Four sprung arms in a toy need one latch. Each arm must click in alone without freeing the others; a cam then frees all four.

Datum: pivot, 6 mm across; Z from the toy's back. Arms slide on lines 16° from X, mirrored about both axes, each shifted 1.6 mm away from X. Each has a tooth 4 mm wide, underside Z 5.8, outer face 49 mm out when fully in, with a 30° ramp inward. It pushes out with 2.5 N.

Floor Z 2; bearing track at radius 32.6, Z 3.95; stems above Z 8.2. Hold-downs: hub Z 8.45, (±32.6, 0) Z 8.1. Cam: axis (19.5, 41.5), radius 2.3 to 10.2, Z 3.9 to 7.4; it pushes clockwise. Return spring: 4 mm across, Y 21, Z 6.3, from X 2 to 15. Stop: X −2, Y 23 to 27.

100,000 a year.

Clicking in singly and letting go together call for two separate motions: each hook ducks toward the floor, while the whole ring turns to release.

The hooks are leaves 4.2 mm wide, tapering from 1.6 mm at the hoop to 1 mm at the barb, about 15.5 mm out. A barb overlaps its tooth by 2.1 mm, and the two meet square, so the spring's pull doesn't cam it down. Ducking that far strains a rigidly held leaf by about 1.5%, which acetal takes for a moment. Acetal also slides well on the teeth.

A hoop 2.8 mm wide and 3.8 mm high joins the leaves and is stiff enough to keep one hook's ducking from the rest.

Half of both widths, 4.1 mm at 49.5 mm radius, means the hooks are clear just under 5°. The cam's 7.9 mm lift at 46 mm gives 9.9°. It acts on a walled lever that reaches 51 mm. A spoke carries the return spring's pocket and meets the stop. All of it is one moulding.

The part in build123d (millimetres):

```python
"""Latch ring. Four leaves on a stiff hoop duck under the arms' teeth one by one; turning the ring slides all four off at once."""

import math
from build123d import *

DRAFT = 0.6  # ribs, bosses and bores
LEAD_IN = 0.3  # at the mouth of a hole
ARM_ANGLE = 16
STEM_OFF = 1.6
TOOTH_X1 = 49
LATCH_R0 = 31.2
LATCH_R1 = 34
LATCH_Z0 = 4
LATCH_Z1 = 5.6
HOOP_Z = 7.8
TRACK_R = (LATCH_R0 + LATCH_R1) / 2
HOOK_TIP_T = 1
HOOK_W = 4.2
HOOK_END = 52
BARB_Z = 7.9
CLICK = 0.5  # a latched arm springs back so far
SPOKE_W, LEVER_END, PIVOT_D, PIVOT_HUB_Z = 4, 51.5, 6, 8
RETURN_Y, RETURN_Z = 21, 6.3
CAM_AT = (19.5, 41.5)
CAM_BASE = 2.3
CAM_GAP = 0.1
CAM_GEAR_Z = (7.4, 10.4)
STEM = Rot(0, 0, ARM_ANGLE) * Pos(0, STEM_OFF)  # x runs along the upper right stem


def polar(r, angle):
    return r * math.cos(math.radians(angle)), r * math.sin(math.radians(angle))


def slope(angle):
    return math.tan(math.radians(angle))


def outline(*points):
    """A flat face through (x, y) points. (x, y, r) rounds that corner; a point given as a list is the middle of an arc."""
    edges, corners = [], [p for p in points if isinstance(p, tuple)]
    for k, start in enumerate(points):
        if isinstance(start, tuple):
            ahead, after = points[(k + 1) % len(points)], points[(k + 2) % len(points)]
            edges.append(Edge.make_line(start[:2], ahead[:2]) if isinstance(ahead, tuple) else Edge.make_three_point_arc(start[:2], tuple(ahead), after[:2]))
    face = Face(Wire(edges))
    for x, y, r in (p for p in corners if len(p) == 3):
        face = face.fillet_2d(r, [face.vertices().sort_by_distance((x, y, 0))[0]])
    return face if face.normal_at().Z > 0 else -face


def oblong(x0, x1, y0, y1, r=0):
    return outline(*[(x, y, r) if r else (x, y) for x, y in ((x0, y0), (x1, y0), (x1, y1), (x0, y1))])


def prism(face, z0, z1, draft=DRAFT):
    """The face at z0, drawn to z1 and narrowing that way."""
    height = Vector(0, 0, abs(z1 - z0))
    solid = Solid.extrude_taper(face, height, draft) if draft else Solid.extrude(face, height)
    return Pos(0, 0, z0) * (solid if z1 > z0 else solid.mirror(Plane.XY))


def block(x0, x1, y0, y1, z0, z1, draft=DRAFT, r=0):
    return prism(oblong(min(x0, x1), max(x0, x1), min(y0, y1), max(y0, y1), r), z0, z1, draft)


def post(at, d, z0, z1, draft=DRAFT):
    """A round boss or bore, d across at z0 and narrowing toward z1."""
    height = abs(z1 - z0)
    plane = Plane((at[0], at[1], z0), x_dir=(*polar(1, 37), 0), z_dir=(0, 0, 1 if z1 > z0 else -1))
    return Solid.make_cone(d / 2, d / 2 - height * slope(draft), height, plane) if draft else Solid.make_cylinder(d / 2, height, plane)


def turned(*points):
    """The (radius, z) outline revolved about Z."""
    return Solid.revolve(Rot(0, 0, 268) * Rot(90, 0, 0) * outline(*points), 360, Axis.Z)


def bore(at, d, z0, z1, draft=0, lead=LEAD_IN):
    """A hole from its mouth at z0, with a lead-in of 45 degrees."""
    r, inward = d / 2, math.copysign(1, z1 - z0)
    side = [(r + lead, z0 - 0.05 * inward), (r + lead, z0), (r, z0 + lead * inward), (r - (abs(z1 - z0) - lead) * slope(draft), z1)]
    return Pos(at[0], at[1]) * turned((0, side[0][1]), *side, (0, z1))


def along_y(face, y0, y1):
    """The (x, z) outline drawn from y0 to y1."""
    return Solid.extrude(Plane.XZ.offset(-y0).location * face, (0, y1 - y0, 0))


def four(shapes):
    """Features drawn for the upper right arm, repeated for all four arms."""
    pair = [*shapes, *[s.mirror(Plane.YZ) for s in shapes]]
    return [*pair, *[Rot(0, 0, 180) * s for s in pair]]


LEVER_ANGLE = math.degrees(math.atan2(CAM_AT[1], CAM_AT[0]) - math.asin((CAM_BASE + CAM_GAP + SPOKE_W / 2) / math.hypot(*CAM_AT)))

face = TOOTH_X1 + CLICK
barb = [(face, LATCH_Z1 - HOOK_TIP_T), (HOOK_END, LATCH_Z1 - HOOK_TIP_T + 0.3), (HOOK_END, LATCH_Z1), (face + 0.7, BARB_Z), (face, BARB_Z), (face, LATCH_Z1)]
hook = outline((TRACK_R, LATCH_Z0), (LATCH_R1, LATCH_Z0), *barb, (TRACK_R, LATCH_Z1))
with BuildPart() as ring:
    with BuildSketch(Plane.XY.offset(LATCH_Z0)):
        Circle(LATCH_R1)
        Circle(LATCH_R0, mode=Mode.SUBTRACT)
        Rectangle(SPOKE_W, 2 * TRACK_R)
        with Locations(Rot(0, 0, LEVER_ANGLE) * Pos((LATCH_R0 + LEVER_END) / 2, 0)):
            RectangleRounded(LEVER_END - LATCH_R0 - 0.6, SPOKE_W, 1)
    extrude(amount=LATCH_Z1 - LATCH_Z0)
    add(turned((LATCH_R0, LATCH_Z1), (LATCH_R1, LATCH_Z1), (LATCH_R1 - 0.05, HOOP_Z), (LATCH_R0 + 0.05, HOOP_Z)))
    add(four([STEM * along_y(hook, -HOOK_W / 2, HOOK_W / 2)]))
    # The lever's wall meets the cam
    add(Rot(0, 0, LEVER_ANGLE) * block(LATCH_R1 - 2, LEVER_END - 1.4, SPOKE_W / 2 - 1.3, SPOKE_W / 2, LATCH_Z1, CAM_GEAR_Z[0] - 0.5, 0))
    # Hub and spring pocket
    add(post((0, 0), PIVOT_D + 3, LATCH_Z0, PIVOT_HUB_Z))
    add(bore((0, 0), PIVOT_D + 0.3, LATCH_Z0, PIVOT_HUB_Z + 0.1, lead=0.4), mode=Mode.SUBTRACT)
    add(block(SPOKE_W / 2 - 1.4, SPOKE_W / 2, RETURN_Y - 3.5, RETURN_Y + 3.5, LATCH_Z1, RETURN_Z + 2.2, 0))
    add([block(SPOKE_W / 2 - 1.2, SPOKE_W / 2 + 2.2, RETURN_Y + y * 2.3, RETURN_Y + y * 3.5, LATCH_Z0, RETURN_Z + 0.6, 0) for y in (1, -1)])

result = ring.part
```
